I want one mounting pad for two jobs on a small robot, so that we stock a single item: 3,000 a year, three per robot.

One pad fixes a hobby servo to a flat acrylic plate. The servo's smooth plastic base is 22.5 x 12 mm, there is free plate all round it, and it can stall at 0.15 N m about a vertical axis. The other two go under a 96 g battery pack on another acrylic plate, 32 mm apart along the pack. The pack has rounded sides and only an 18.8 mm wide flat underneath; ties take its main load. Children fit the pads, with no drilling and no liquid adhesive.

Double-sided foam tape holds both without holes or curing, and its foam takes up small unevenness. A steel-rule die cuts it, which is a cheap tool for a plain outline.

The pad is 24 x 14 mm: 0.75 to 1 mm beyond the servo's base on every side, so the whole base is stuck even if it is set slightly off. The 14 mm width also stays within the battery's 18.8 mm flat, and two pads at 32 mm spacing leave 8 mm between them.

At stall the servo twists the joint. Over its 270 mm² base the shear peaks at about 0.13 MPa at the corners, to be tried with the chosen tape. The foam is 1.5 mm thick, and the corners are rounded to 1 mm.

The model, in build123d:

```python
"""Servo pad."""

from build123d import *

CORNER_R = 1
PAD_L, PAD_W, PAD_T = 24, 14, 1.5  # double-sided foam tape, under the servo too

with BuildPart() as pad:
    with BuildSketch():
        RectangleRounded(PAD_L, PAD_W, CORNER_R)
    extrude(amount=PAD_T)

result = pad.part
```
